Could you take the crosshead of the two-handed rivet gun? It joins the pull rod to the links from both handles and also stops the handles when they close.

From its centre: the rod lies on the x axis and ends in an M11 × 1 thread, 16 mm long, with a shoulder that seats on your front face. The link pins, 7.85 mm, stand at right angles to the rod, 14.5 mm either side of it. Links lie above and below, 16.5 mm apart.

When shut, each handle is a 16 mm round tube whose axis passes 30.7 mm from your centre and spreads rearward at 2.5°. The rod pulls forward with 7.5 kN, shared equally by the two pins. Users will also slam the handles against the stop. 20,000 a year.

This is a short beam loaded in the middle, and stock bar gives its shape: 16 mm square C45, sawn, drilled, tapped, hardened to 28 HRC and blackened. It fits between the links with 0.25 mm a side and gives the rod's thread its full length.

The weakest section is at the centre, where the M11 hole leaves 5 mm of the width. Bending is 3,750 N × 14.5 mm = 54 Nm, which gives about 255 MPa. A 14 mm bar would leave 3 mm and reach about 555 MPa.

The pin holes are 8 mm, with 5 mm of steel between each and the rod's hole. The ends are sawn at 2.5°, so each closing tube lands along the whole 16 mm and not on a corner. That makes the bar 45.5 mm long at its middle. Its narrow side faces forward.

The model, in CadQuery:

```python
"""Crosshead. Its ends stop the handles: they are cut to the angle of the shut tubes, which land on their whole width."""

from math import cos, radians, sin, sqrt, tan
import cadquery as cq

PIVOT_Y, CROSS_Y = 27, 14.5  # bolts of the body and of the crosshead, from the axis
CRANK, LINK_L = 21, 66
SPREAD_SHUT = 2.5
PIVOT_HOLE = 8
TAIL_THREAD = 11
CROSS_W = 16  # square bar, cut on the long side so that the shut grips leave 50 mm for the fingers
TUBE_D = 16


def crank_pin(spread):
    return cq.Vector(CRANK * cos(radians(spread)), PIVOT_Y + CRANK * sin(radians(spread)))


def cross_x(spread):
    pin = crank_pin(spread)
    return pin.x + sqrt(LINK_L**2 - (pin.y - CROSS_Y) ** 2)


CROSS_L = 2 * (PIVOT_Y + cross_x(SPREAD_SHUT) * tan(radians(SPREAD_SHUT)) - TUBE_D / 2 / cos(radians(SPREAD_SHUT)))

slant = CROSS_W / 2 * tan(radians(SPREAD_SHUT))
cross = (
    cq.Workplane("XY")
    .polyline(
        [
            (CROSS_W / 2, -CROSS_L / 2 - slant),
            (CROSS_W / 2, CROSS_L / 2 + slant),
            (-CROSS_W / 2, CROSS_L / 2 - slant),
            (-CROSS_W / 2, -CROSS_L / 2 + slant),
        ]
    )
    .close()
    .extrude(CROSS_W / 2, both=True)
    .faces(">Z")
    .workplane(origin=(0, 0, 0))
    .pushPoints([(0, CROSS_Y), (0, -CROSS_Y)])
    .hole(PIVOT_HOLE)
    .faces(">X")
    .workplane(origin=(0, 0, 0))
    .hole(TAIL_THREAD)
)

result = cross
```
